A split-core current transformer needs 10,000 of these pieces a year to complete the magnetic path below its window, between two downward-facing steel faces of 11 x 20 mm. The faces are centred ±58.5 mm from the middle and lie 33.5 mm above the base. Two springs, 10 mm in diameter, 15.6 mm long when free and of 7.7 N/mm, stand at ±38 mm on a floor 4.3 mm up and must press the piece against those faces with 60 to 80 N in all; below a roof whose underside is 32.5 mm up and which is open at the two faces, it must also be able to rise at least 3 mm when the faces are taken away.

Any gap at the faces costs accuracy, so this piece must match its partner closely. I cut both from one wound ring of grain-oriented steel, lap the faces and keep the two as a pair. The section stays 11 x 20 mm all the way, so the flux meets no narrow place.

The underside lies 15.5 mm above the base. That leaves 11.2 mm for the springs and compresses them by 4.4 mm: 2 x 4.4 x 7.7 = 68 N. The piece weighs about 0.21 kg, which takes 2 N off the force at the faces.

The cross-member's top is at 26.5 mm, 6 mm below the roof, so there is room to rise and for stops. The legs reach 33.5 mm. The bends, 5 mm in radius inside, end at 31.5 mm, so the cut crosses straight steel and the faces are true rectangles.

The part in CadQuery (millimetres):

```python
"""Closing core, drawn lying down: y points up, from 0 at the base."""

import cadquery as cq

BUILD, STRIP, BEND_R, LEG_X = 11, 20, 5, 58.5  # the section saturates near five times rated current with 15 VA
CORE_BOTTOM = 15.5
CORE_CUT = 33.5

window = (
    cq.Workplane("XY", origin=(0, CORE_BOTTOM + BUILD, 0))
    .box(2 * LEG_X - BUILD, CORE_CUT - CORE_BOTTOM - BUILD, STRIP, centered=(True, False, True))
    .edges("|Z and <Y")
    .fillet(BEND_R)
)

core = (
    cq.Workplane("XY", origin=(0, CORE_BOTTOM, 0))
    .box(2 * LEG_X + BUILD, CORE_CUT - CORE_BOTTOM, STRIP, centered=(True, False, True))
    .edges("|Z and <Y")
    .fillet(BEND_R + BUILD)
    .cut(window)
)

result = core
```
